A wet-process machine has a bay in its rear wall that two equal panels close. Design the panel. Heights are from the floor, widths from the centre of the bay's outer post.

- The panel covers the width from 0 to 1,175 mm, where its twin begins. Another bay's panel or cover begins at 0.
- It lies against two level rails, 50 mm high, centred at 1,110 and 2,385 mm.
- The rails have pilot holes for 4.8 mm tapping screws at 55 and 1,145 mm.
- A roof lip ends at 2,399 mm; a removable cover below reaches 1,075 mm.
- The panel keeps splashes and warm, moist air inside, and carries no load.
- It must come off from outside with a screwdriver.
- The second panel is arranged in mirror image about the bay's middle.
- 24 are needed a year.

Nothing loads this panel, so flat 1.2 mm 304 sheet, laser-cut, is enough: the rails hold it at top and bottom. It measures 1,172 x 1,313 mm. That leaves 3 mm at each seam for welding errors in the frame, 10 mm over the cover below and about 1 mm under the roof lip.

The outer post backs the seam at 0, but the two rails alone would leave a slit of 3 x 1,225 mm open between the two panels, and let splashes and moist air out. The frame's designer is therefore asked for an upright 50 mm tube behind that seam, centred at 1,175 mm and 1,225 mm long, welded between the two rails and flush with their outer faces. Each panel laps it by 23.5 mm, as much as it laps the outer post, and needs no more holes.

Four 5.5 mm holes take the 4.8 mm screws with 0.7 mm to spare. They sit 25 and 1,300 mm above the lower edge, on the rails' centre lines.

The two screw columns aren't symmetrical, since one clears a post and the other stands near the seam. A flat sheet without folds can be turned back to front, so the same part serves both halves of the bay and no left and right versions are needed.

CAD program (CadQuery, mm):

```python
"""Middle rear panel. X runs from the panel's middle, 587.5 mm from the outer post's centre, which lies toward -X; Z runs from its lower edge, 1,085 mm above the floor."""

import cadquery as cq

TUBE = 50
SKIN = 1.2
SEAMS = (0, 930, 3430, 5930, 8280, 9210)  # load bay, three tank modules, unload bay
HEIGHT = 2410
SILL = 1085
PANEL_GAP, SCREW_IN, ROOF_LIP = 3, 30, 12
HALF = TUBE / 2

SCREW_HOLE = 5.5
PANEL_TOP = HEIGHT - ROOF_LIP
REAR_ROWS = (SILL + HALF, HEIGHT - HALF)
PANEL_WIDTH = (SEAMS[4] - SEAMS[3]) / 2  # two panels share the last tank module

# The two screw columns of a panel, from its middle.
panel_screws = (HALF + SCREW_IN - PANEL_WIDTH / 2, PANEL_WIDTH / 2 - SCREW_IN)

bottom = SILL

panel = (
    cq.Workplane("XZ")
    .rect(PANEL_WIDTH - PANEL_GAP, PANEL_TOP - bottom, centered=(True, False))
    .pushPoints([(x, z - bottom) for x in panel_screws for z in REAR_ROWS])
    .circle(SCREW_HOLE / 2)
    .extrude(SKIN / 2, both=True)
)

result = panel
```
